This cover closes the front of a fire robot's hull over the battery. It comes off for every battery change and must keep out hose jets, ash and heat.

Datum: hull centreline at ground level, x rearward from the nose plate's face. The hull is 380 mm wide. Its top edges lie 395.1 high behind x 151.4 and fall at 32° ahead of it. They carry 4 mm sponge, to be squeezed to 3. M5 rivet nuts stand 1.5 mm proud of both sides, at x/height 98/287, 198/300 and 298/316.

At the rear a cross bar, its top 395.1 high, with 4.8 mm sponge round 3 mm spacers takes M4 screws at x 317.5, y ±42 and ±126. The next cover starts at x 323.5, its top 400 high. A lamp hood 186 mm wide is welded onto the slope from x 143 to x 4; its leads must pass into the hull. We build 60 a year.

Stainless 304 stands heat and water without paint. At 1.9 mm the cover weighs about 3 kg, so one person lifts it, and at 60 a year a laser-cut, bent blank needs no tooling.

The top follows the hull: flat at 400 mm, then down at 32° to a lip 2 mm ahead of the nose plate. That puts its underside 3 mm above the hull's edges, which squeezes the sponge by a quarter. The skirts' inner faces stand 191.5 mm from the centreline, on the rivet nuts' heads, and reach down to 276 mm to cover all six.

Slope and lip are bent first, then the skirts. Bends that cross would tear the sheet, so a 4 mm relief parts them; the corners are then welded and ground flush.

Skirt holes are 6.2 mm for M5, because the sponge lets the cover settle. A 110 × 162 mm opening under the hood passes the leads. The rear edge stops 1 mm short of the next cover, so each comes off alone.

The part in OpenSCAD (millimetres):

```openscad
// Nose cover. Its x = 0 lies 478 behind the nose plate's face, its z = 0 on the ground.

$fn = 96;
eps = 0.1;

CLEAR_4 = 4.5;
CLEAR_5 = 5.5;
SKIN = 1.9;
SKIN_R = 2.5;
HULL_W = 380;
DECK_Z = 400;
NOSE_X = -478;
DECK_FRONT = -328;
NOSE_SLOPE = 32;
RIVET_NUT_HEAD = 1.5;
SKIRT_Y = HULL_W / 2 + RIVET_NUT_HEAD + SKIN;
SKIRT_Z = 276;
LIP_X = NOSE_X - 2 - SKIN;
SEAM_X = -155;
SEAM_GAP = 1;  // the nose cover comes off by itself, for the battery and its fuses
NOSE_SEAM_SCREWS = [for (y = [-126, 126, -42, 42]) [SEAM_X - 5.5, y]];
NOSE_SCREWS = [[-380, 287], [-280, 300], [-180, 316]];
HOOD_W = 186;

function polar(length, angle, start = [0, 0]) = start + length * [cos(angle), sin(angle)];

function arc(centre, radius, from, to) =
    let (steps = ceil($fn * abs(to - from) / 360))
    [for (i = [0:steps]) polar(radius, from + (to - from) * i / steps, centre)];

function deck_height(x) = DECK_Z - max(DECK_FRONT - x, 0) * tan(NOSE_SLOPE);

function on_deck(x, below = 0) = [x, deck_height(x) - below];

// A bent strip, centred on the plane; the sheet lies left of the line through the corners, which turns left.
module folded(corners, thickness, radius, width) {
    last = len(corners) - 1;
    ways = [for (i = [0:last - 1])
        atan2(corners[i + 1].y - corners[i].y, corners[i + 1].x - corners[i].x)];
    turns = [for (i = [1:last - 1]) (ways[i] - ways[i - 1] + 360) % 360];
    outer = radius + thickness;
    centres = [for (i = [1:last - 1])
        polar(outer / cos(turns[i - 1] / 2), ways[i - 1] + turns[i - 1] / 2 + 90, corners[i])];

    near = [
        corners[0],
        for (i = [0:last - 2]) each arc(centres[i], outer, ways[i] - 90, ways[i] - 90 + turns[i]),
        corners[last]
    ];
    far = [
        polar(thickness, ways[0] + 90, corners[0]),
        for (i = [0:last - 2]) each arc(centres[i], radius, ways[i] - 90, ways[i] - 90 + turns[i]),
        polar(thickness, ways[last - 1] + 90, corners[last])
    ];
    linear_extrude(width, center = true)
        polygon(concat(near, [for (i = [len(far) - 1:-1:0]) far[i]]));
}

SKIRT_BEND = SKIRT_Y - SKIN - SKIN_R;
BEND_RELIEF = 4;
root = DECK_FRONT + BEND_RELIEF;
seam = SEAM_X - SEAM_GAP / 2;
slope_length = (DECK_FRONT - LIP_X) / cos(NOSE_SLOPE);
slope_y = SKIRT_Y - SKIN - 0.2;

// x runs down the slope from its bend, z out of the sheet
module on_glacis() {
    translate([DECK_FRONT, 0, DECK_Z]) rotate([0, NOSE_SLOPE, 180]) children();
}

module cover_channel(front, rear) {
    translate([(front + rear) / 2, 0, 0]) rotate([90, 0, 90])
        folded([[SKIRT_Y, SKIRT_Z], [SKIRT_Y, DECK_Z], [-SKIRT_Y, DECK_Z], [-SKIRT_Y, SKIRT_Z]],
               SKIN, SKIN_R, rear - front);
}

// The deck, slope and lip; the slope reaches out to the skirts for the corner welds.
module nose_sheet() {
    intersection() {
        rotate([90, 0, 0])
            folded([[seam, DECK_Z], [DECK_FRONT, DECK_Z], on_deck(LIP_X), [LIP_X, SKIRT_Z]],
                   SKIN, SKIN_R, 2 * slope_y);
        union() {
            translate([LIP_X - 10, -SKIRT_BEND, SKIRT_Z - 10])
                cube([seam - LIP_X + 20, 2 * SKIRT_BEND, DECK_Z - SKIRT_Z + 20]);
            on_glacis()
                translate([6, -slope_y - 1, -SKIN - 1])
                    cube([slope_length - 12, 2 * slope_y + 2, SKIN + 2]);
        }
    }
}

// Carries the skirts on under the slope; the seal lies inside these corners.
module cover_skirts() {
    for (side = [-1, 1])
        translate([0, side * (SKIRT_Y - SKIN / 2), 0]) rotate([90, 0, 0])
            linear_extrude(SKIN, center = true)
                polygon(concat(
                    [[root + eps, SKIRT_Z]],
                    arc([LIP_X + 2, SKIRT_Z + 2], 2, 270, 180),
                    [
                        on_deck(LIP_X, 1),
                        on_deck(DECK_FRONT - 11, 1),
                        [root, DECK_Z - 7],
                        [root + eps, DECK_Z - 7]
                    ]
                ));
}

difference() {
    union() {
        cover_channel(root, seam);
        nose_sheet();
        cover_skirts();
    }

    for (p = NOSE_SCREWS)
        translate([p.x, 0, p.y]) rotate([90, 0, 0])
            cylinder(d = CLEAR_5 + 0.7, h = 2 * SKIRT_Y + 2, center = true);

    // the way into the nose hood
    on_glacis()
        translate([105, 0, -SKIN - 1])
            linear_extrude(SKIN + 2)
                offset(r = 8) square([110 - 16, HOOD_W - 24 - 16], center = true);

    for (p = NOSE_SEAM_SCREWS)
        translate([p.x, p.y, DECK_Z - SKIN - 1])
            cylinder(d = CLEAR_4, h = SKIN + 2);
}
```
